- Turns one rear wheel of a pipe crawler and passes the drive on to that side's gear train.
- Distances run outward from the crawler's centre plane. All bores are 12 mm.
- Bevel wheel, 12 to 28, keyed 4 mm wide, key 12 long.
- Ball bearing 12 x 21 x 5, 28 to 33, fixed in the body; it must hold the axle endways.
- Spur gear, 33 to 40.3, keyed 4 mm, key 6 long.
- Ball bearing 12 x 24 x 6, 41.5 to 47.5, free to slide in its housing.
- Pressure seal 12 x 24 x 7, 49 to 56.
- Wheel hub, 57.3 to 66, keyed 4 mm, key 8 long, drawn on by an M5 screw.
- Stay 9 mm off the centre plane: screws in the floor are reached between the two axles.
- Peak torque 7 N m, 60 rpm. Up to 191 N across the wheel, at 93.5.
- Greased gas room inside the seal, gritty sewage outside. 300 a year.

Sewage reaches the wheel end and grit works at the seal lips, so I want a stainless steel that hardens. I turn 420 bar, induction-harden it to 50 HRC under the seal and grind it there.

A 15.5 mm collar, 1.2 mm wide, separates the spur gear from the outer bearing. The gear, inner bearing and bevel wheel go on from the inner end, and a circlip groove at 12 mm closes the stack. The fixed bearing therefore holds the axle, and with it the bevel mesh.

The three key seats lie in one line, so they are milled in one clamping. The wheel's seat runs out at the end and starts 0.7 mm clear of the seal. The wheel's load bends it there: 191 N x 36.8 mm = 7.0 N m, and counting only a 9.5 mm round core gives 84 MPa in bending. The wheel key presses its seat with about 68 MPa at 7 N m.

The model, in CadQuery:

```python
"""Drive axle."""

import cadquery as cq

TIGHT = 0.02
PITCH = {1.6: 0.35, 2: 0.4, 2.5: 0.45, 3: 0.5, 4: 0.7, 5: 0.8, 6: 1, 12: 1.75}
CIRCLIP = {8: (7.6, 0.8, 1.5, 3.2, 2.4, 1.8, 1.2), 10: (9.6, 1, 1.8, 3.3, 3, 2.4, 1.5), 12: (11.5, 1, 1.8, 3.3, 3.4, 3.3, 1.7)}  # DIN 471: groove, thickness, back, lug's height and width, gap, holes
CLIP_PLAY = 0.1  # its groove is so much wider
KEY_W = 4
KEY_SEAT = 2.5
KEY_CORNER = 1.1
AXLE_D = 12
AXLE_END = 66
COLLAR_D = 15.5
GEAR_POCKET_X = 33
OUTER_BEARING_X = 41.5
GEAR_L = 7.3
WHEEL_KEY, GEAR_KEY, BEVEL_KEY = (57.8, 8), (34.1, 6), (14.5, 12)  # inner end and length
BEVEL_X = 12
DRIVE_AXLE_X = 9.5


def tapped(d, grip, at):
    """A blind tapped hole facing up; grip: how far the screw goes in. Threads are drawn at their major diameter."""
    pitch = PITCH[d]
    thread = round(grip + 1.5 * pitch + 0.05, 1)
    depth = round(thread + 1.5 * pitch + 0.1, 1)
    core = round((d - pitch) * 20) / 20
    mouth = cq.Workplane("XY", origin=at)
    return mouth.circle(d / 2).extrude(-thread).union(mouth.circle(core / 2).extrude(-depth))


def section(*points):
    """Half section of a round piece about Z, from (diameter, z) points."""
    return cq.Workplane("XZ").polyline([(d / 2, z) for d, z in points]).close()


def clip_groove(d, face, way):
    """The (diameter, z) points, rising in z, of the groove for a circlip that bears on a face at `face` and lies on its side `way`."""
    root, t = CIRCLIP[d][:2]
    low, high = sorted((face, face + way * (t + CLIP_PLAY)))
    return [(d, low), (root, low), (root, high), (d, high)]


def axle_outer_end():
    r, collar = AXLE_D, GEAR_POCKET_X + GEAR_L
    return [(r, collar), (COLLAR_D, collar), (COLLAR_D, OUTER_BEARING_X), (r, OUTER_BEARING_X), (r, AXLE_END - 0.8), (r - 1, AXLE_END), (0, AXLE_END)]


def key_seat(start, length):
    """It reaches past its key by its corners' radius, or runs out at the axle's end."""
    low, high = start - KEY_CORNER, start + length + KEY_CORNER
    if high >= AXLE_END:
        high = AXLE_END + KEY_W
    return (
        cq.Workplane("YZ", origin=(AXLE_D / 2 - KEY_SEAT, 0, 0))
        .center(0, (low + high) / 2)
        .rect(KEY_W - TIGHT, high - low)
        .extrude(COLLAR_D / 2)
        .edges("|X")
        .fillet(KEY_CORNER)
    )


BEVEL_CLIP = clip_groove(AXLE_D, BEVEL_X, -1)

axle = section(
    (0, DRIVE_AXLE_X), (AXLE_D - 1, DRIVE_AXLE_X), (AXLE_D, DRIVE_AXLE_X + 0.5), *BEVEL_CLIP, *axle_outer_end()
).revolve(360, (0, 0, 0), (0, 1, 0))

for key in (BEVEL_KEY, GEAR_KEY, WHEEL_KEY):
    axle = axle.cut(key_seat(*key))

# wheel screw
axle = axle.cut(tapped(5, 6.2, (0, 0, AXLE_END)))

result = axle
```
